This is the front skin of a robot's body, between its platform and its hood. It is seen by everyone, carries nothing, and comes off for service. We build 200 a year and would like to avoid moulds.

Datum: robot centre on the floor, x right, y rearward. Outside, the skin follows the body's plan: a 309 mm flat at y −630, then on each side arcs of R135/16°, R490/28° and R75/46°, with 3 mm straights between them, ending in sides at x ±425.

It stands on the platform at z 320. The hood begins at z 553, with a seal in the 3 mm joint. Two ribs, separate pieces 25 mm wide, are welded inside the skin: one of 3 mm at its foot, screwed to the platform, and one of 1.5 mm flush with its top edge, which carries the seal. The side covers begin at y −429, and the joint there should be 2 mm.

Frame posts stand behind the sides, faces at x ±423.5, with M5 threads at y −438.5, z 345 and 515. The welded frame may be out by about half a millimetre.

All the curves have upright axes, so the skin can be a flat strip rolled to plan. No mould is needed, which suits 200 a year.

The posts leave exactly 1.5 mm to the outer face, so that is the sheet: DC01, which rolls well and takes white paint. The strip is 230 mm high, from z 320 to 550, and about 1,033 mm long round the outside. In one piece, it has no joint at the front. The short straights between the arcs give the rolls a place to change radius.

The sides end at y −431 and leave the 2 mm joint.

Each side has two holes of 6.5 mm for the M5 screws. They allow 0.75 mm of shift in any direction, so the fitter can line up the seams even when the frame is slightly out.

The model, in CadQuery:

```python
"""End cover."""

import math
import cadquery as cq

COVER_HOLE = 6.5  # for M5, with room to line the skin up on the welded frames
HALF_W = 425
HALF_L = 630  # the rear end is like the front
PLAN_ARCS = [(135, 16), (490, 28), (75, 46)]  # radius and angle of blend, facet and corner
PLAN_LAND = 3  # flat between two rolled arcs
PLATFORM_Z, PLATFORM_T = 310, 10
BODY_Z = PLATFORM_Z + PLATFORM_T
SEAM_Z = 550
COVER_T = 1.5
JOINT_Y, JOINT_GAP, JOINT_SCREW = 430, 2, 8.5  # upright seams between end and side panels
COVER_SCREW_ZS = (345, 515)


def sin(degrees):
    return math.sin(math.radians(degrees))


def cos(degrees):
    return math.cos(math.radians(degrees))


def plan(inset, end_y):
    """The front of the body in plan, from one side round to the other: a flat, then blend, facet and corner each way."""
    heading, point, steps = 0, cq.Vector(0, 0), []
    for k, (radius, angle) in enumerate(PLAN_ARCS):
        land = point + cq.Vector(cos(heading), sin(heading)) * (PLAN_LAND if k else 0)
        centre = land + cq.Vector(-sin(heading), cos(heading)) * (radius - inset)
        steps.append([centre + cq.Vector(sin(a), -cos(a)) * (radius - inset) for a in (heading, heading + angle / 2, heading + angle)])
        heading, point = heading + angle, steps[-1][-1]
    shift = cq.Vector(HALF_W - inset - point.x, inset - HALF_L)
    right = [[p + shift for p in arc] for arc in steps]
    arcs = [[cq.Vector(-p.x, p.y) for p in arc[::-1]] for arc in right[::-1]] + right
    line = cq.Workplane("XY", origin=(0, 0, BODY_Z)).moveTo(inset - HALF_W, -end_y)
    for start, middle, end in arcs:
        line = line.lineTo(start.x, start.y).threePointArc(middle, end)
    return line.lineTo(HALF_W - inset, -end_y).close()


def band(t, end_y):
    height = SEAM_Z - BODY_Z
    return plan(0, end_y).extrude(height).cut(plan(t, end_y).extrude(height))


def side_holes(zs, y=JOINT_Y + JOINT_SCREW):
    return (
        cq.Workplane("YZ")
        .pushPoints([(-y, z) for z in zs])
        .circle(COVER_HOLE / 2)
        .extrude(HALF_W, both=True)
    )


result = band(COVER_T, JOINT_Y + JOINT_GAP / 2).cut(side_holes(COVER_SCREW_ZS))
```
